- Mounts a belt-driven generator on a mower's engine deck and lets the belt be fitted and tightened.
- Datum: the generator's shaft axis at its working position.
- Generator: 50 mm pilot, four M6 threads on an 84 circle at 45 degrees. The body is 120 in diameter and stands on top; its shaft points down.
- Deck: four M8 threads on a rectangle, 152 across by 64 along the belt, its centre 2.5 farther from the engine than the datum. Round the same centre the deck has an opening for the shaft and the heads of the generator's screws, 104 across by 126 along the belt, its corners rounded to 30.
- Travel: 20 toward the engine to slip the belt on, 25 away to take up stretch.
- Load: about 300 N of belt pull, 36 below the plate's middle, with engine vibration.
- Adjusted with a spanner from above. 1,000 a year.

The generator has to slide 45 mm in all and then be clamped hard. The simplest adjuster is a flat plate with four slots, so I laser-cut it from 6 mm S235 and coat it.

The slots are 9 mm wide and 45 mm between end centres. Because the deck's threads sit 2.5 mm off the datum, symmetrical slots give exactly 20 mm inward and 25 outward. The plate has no wrong way round.

It measures 180 x 137 mm, which leaves 9.5 mm of metal outside every slot. A 50.5 mm hole centres the generator on its pilot, and four 6.6 mm holes take its screws from below.

The belt's pull bends the plate with 300 N x 36 mm = 11 N m. Where the section crosses the pilot hole and two slots, about 115 mm of plate is left, so the stress is about 16 MPa. That is low, which suits a part that shakes with the engine.

CAD program (build123d, mm):

```python
"""Generator plate."""

import math
from build123d import *

SIDES = (1, -1)  # left, right
M6_HOLE = 6.6
M8_HOLE = 9
GENERATOR_PCD = 84
GENERATOR_BOLTS, GENERATOR_PLATE_T = (152, 64), 6
GENERATOR_IN, GENERATOR_OUT = 20, 25  # it slides in to take the belt and out to tighten it
GENERATOR_SLIDE = GENERATOR_IN + GENERATOR_OUT


def polar(radius, angle):
    return radius * math.cos(math.radians(angle)), radius * math.sin(math.radians(angle))


CUT = Mode.SUBTRACT


def grid(du, dv, u=0, v=0):
    """The four corners of a rectangle round (u, v)."""
    return [(u + i * du / 2, v + k * dv / 2) for i in SIDES for k in SIDES]


GENERATOR_SCREWS = [polar(GENERATOR_PCD / 2, 45 + 90 * k) for k in range(4)]

with BuildPart() as plate:
    with BuildSketch():
        RectangleRounded(GENERATOR_BOLTS[0] + 28, GENERATOR_BOLTS[1] + GENERATOR_SLIDE + 28, 12)
        Circle(25.25, mode=CUT)  # the generator's 50 mm pilot
        with Locations(*GENERATOR_SCREWS):
            Circle(M6_HOLE / 2, mode=CUT)
        with Locations(*grid(*GENERATOR_BOLTS)):
            SlotCenterToCenter(GENERATOR_SLIDE, M8_HOLE, rotation=90, mode=CUT)
    extrude(amount=GENERATOR_PLATE_T)

result = plate.part
```
